Driven by a bronze nut with an M7 x 1 thread, this screw lengthens one strut of a limb frame. Distances run down from the upper joint's centre. The joint's yoke has a 5.97 mm socket whose mouth, chamfered to 6.57 mm, is at 14.5 mm, with a 2 mm cross pin at 11.2. In mid position the nut reaches from 46.5 to 72.3 mm; the screw moves 32 mm in and 28 mm out from there, and its own foot must end the outward travel on the nut. At 105.4 mm the foot takes a pressed 4.53 mm pin, 4 mm deep and hollow, with a 3 mm bore. Its foot must pass into an 8 mm bore below the nut. Working load is 650 N, and up to 1,300 N at a stop. The strut is steamed and must drain. Yearly need: 3,000.

Draining settles the stock: cold-drawn stainless 316 tube with a 4 mm bore right through, turned and threaded on the centre.

At the top a 5.92 mm spigot enters the yoke up to a shoulder, and the 2 mm pin holds it through a reamed 1.98 mm hole. This is the weakest section. About 11 mm² is left beside the hole, so 650 N gives 59 MPa, and 1,300 N at a stop gives 118 MPa. The pin bears push as well as pull, because the shoulder is flat only out to 6.4 mm and stands inside the mouth's 6.57 mm chamfer. On the hole's two walls, 3.8 mm² in all, it presses 170 MPa, and 340 MPa at a stop. Cold-drawn 316, which yields at about 415 MPa, bears that; annealed tube, at about 205 MPa, does not.

The thread runs for 84 mm, enough for the nut over the whole travel. Below it, a 2 mm relief lets the threading tool run out. Then comes a 7.6 mm head, which passes the 8 mm bore but not the nut. Its upper face lies 28 mm below the nut's foot in mid position and so ends the outward travel. The bore widens to 4.5 mm in the foot for the pressed pin.

The part in build123d (millimetres):

```python
"""Lead screw. z runs up from the lower joint's centre; the upper joint's centre, from which the brief measures down, is at z = STRUT_L, 193.9 mm in mid position.
Both ends of a strut are clamped, so the screw turns a little in its nut as the frame moves, and the rings take its torque."""

import math
from types import SimpleNamespace
from build123d import *

RING_T = 10
INNER_ROW_R, INNER_HOLES = 100, 48
OUTER_ROW_R = 115
OUTER_PITCH = 6.2
INNER_PITCH = 360 / INNER_HOLES
RING_GAP = 204
HEAD_H = 7
RING_YOKE_H = 15
SCREW_YOKE_H = 14.5
CROSS_PIN_D = 2
RUN = 0.05
TIGHT = 0.02
FINE = (-32, 28)
POINTER_Z = 86.5
SCREW_M = 7
SCREW_HEAD_D = 7.6
SCREW_RELIEF_D = 5.7
SCREW_RELIEF = 2
SCREW_SOCKET_D, SCREW_SPIGOT, SCREW_PIN_AT, SCREW_BORE = 5.97, 6.5, 11.2, 4
TAIL_JOURNAL = 4
TAIL_SOCKET_D = 4.5
TAIL_GRIP = 4
NUT_END = 121.6
MODULE_TURN = 35  # this, KNOB_TURN, MODULE_AT and YOKE_CLOCK only place parts on the strut; they don't shape the screw
NUT_TEETH = 32
KNOB_TURN = -3.5 * 360 / NUT_TEETH
LOWER_AT = (30 + INNER_PITCH, 150 - INNER_PITCH, 150 + INNER_PITCH, 270 - INNER_PITCH, 270 + INNER_PITCH, 30 - INNER_PITCH)
UPPER_AT = (90 - OUTER_PITCH, 90 + OUTER_PITCH, 210 - OUTER_PITCH, 210 + OUTER_PITCH, 330 - OUTER_PITCH, 330 + OUTER_PITCH)
MODULE_AT = (-72, 100, -72, 33, -72, 29)
YOKE_CLOCK = (90, -90, 90, 0, 90, 0)
LOWER_RING_Z = HEAD_H
UPPER_RING_Z = LOWER_RING_Z + RING_T + RING_GAP


def polar(r, angle, centre=(0, 0)):
    return centre[0] + r * math.cos(math.radians(angle)), centre[1] + r * math.sin(math.radians(angle))


def strut_places(k):
    """Where the pieces of strut k stand."""
    low = Vector(*polar(INNER_ROW_R, LOWER_AT[k]), LOWER_RING_Z + RING_T + RING_YOKE_H)
    high = Vector(*polar(OUTER_ROW_R, UPPER_AT[k]), UPPER_RING_Z - RING_YOKE_H)
    along, up = (high - low).normalized(), Vector(0, 0, 1)
    outward = Vector(low.X + high.X, low.Y + high.Y, 0)
    base = Location(Plane(low, x_dir=along.cross(outward), z_dir=along))
    module = base * Rot(0, 0, MODULE_AT[k])
    tube = module * Rot(0, 0, -MODULE_TURN)
    screw = tube * Rot(0, 0, YOKE_CLOCK[k])
    strut_pin = Plane(screw).x_dir
    ring_pin = strut_pin.cross(up).normalized()
    stand = lambda at, x, z: Location(Plane(at, x_dir=x, z_dir=z))
    return SimpleNamespace(
        n=k + 1, low=low, high=high, along=along, length=(high - low).length, tube=tube, screw=screw, module=module, knob=module * Rot(0, 0, KNOB_TURN), strut_pin=strut_pin, ring_pin=ring_pin,
        ring_yokes=[stand(low, ring_pin, up), stand(high, ring_pin, -up)], rod_yoke=stand(low, strut_pin, -along), screw_yoke=stand(high, strut_pin, along),
        crosses=[stand(low, strut_pin, ring_pin), stand(high, strut_pin, ring_pin)])


STRUTS = [strut_places(k) for k in range(6)]
STRUT_L = STRUTS[0].length


def broken(outline):
    """The outline as (radius, z), with its corners chamfered."""
    corners, points = [Vector(p[0] / 2, p[1]) for p in outline], []
    for i, (p, here) in enumerate(zip(outline, corners)):
        sides = (corners[i - 1], corners[(i + 1) % len(corners)])
        points += [here + (side - here).normalized() * p[2] for side in sides] if len(p) > 2 else [here]
    return [(p.X, p.Y) for p in points]


def half_section(outline):
    with BuildSketch(Plane.XZ, mode=Mode.PRIVATE) as section:
        with BuildLine():
            Polyline(*broken(outline), close=True)
        make_face()
    return section.sketch


SCREW_END, SCREW_SHOULDER = POINTER_Z + TAIL_JOURNAL / 2, STRUT_L - SCREW_YOKE_H
TAIL_TOP = SCREW_END + TAIL_GRIP
SCREW_HEAD_TOP = NUT_END - FINE[1]
SCREW_THREAD, SCREW_SPIGOT_D = SCREW_HEAD_TOP + SCREW_RELIEF, SCREW_SOCKET_D - RUN
SCREW = [(SCREW_BORE, SCREW_SHOULDER + SCREW_SPIGOT), (SCREW_SPIGOT_D, SCREW_SHOULDER + SCREW_SPIGOT, 0.3), (SCREW_SPIGOT_D, SCREW_SHOULDER), (SCREW_M, SCREW_SHOULDER, 0.3),
         (SCREW_M, SCREW_THREAD), (SCREW_RELIEF_D, SCREW_THREAD), (SCREW_RELIEF_D, SCREW_HEAD_TOP), (SCREW_HEAD_D, SCREW_HEAD_TOP), (SCREW_HEAD_D, SCREW_END, 0.3),
         (TAIL_SOCKET_D, SCREW_END, 0.1), (TAIL_SOCKET_D, TAIL_TOP + 0.5), (SCREW_BORE, TAIL_TOP + 0.5)]


def radial(angle, z=0):
    """A plane through the strut's axis that looks outward at this angle; its y runs along the strut."""
    return Plane((0, 0, z), x_dir=(*polar(1, angle + 90), 0), z_dir=(*polar(1, angle), 0))


with BuildPart() as screw:
    revolve(half_section(SCREW), Axis.Z)
    with Locations(radial(0, STRUT_L - SCREW_PIN_AT)):
        Hole((CROSS_PIN_D - TIGHT) / 2)

result = screw.part
```
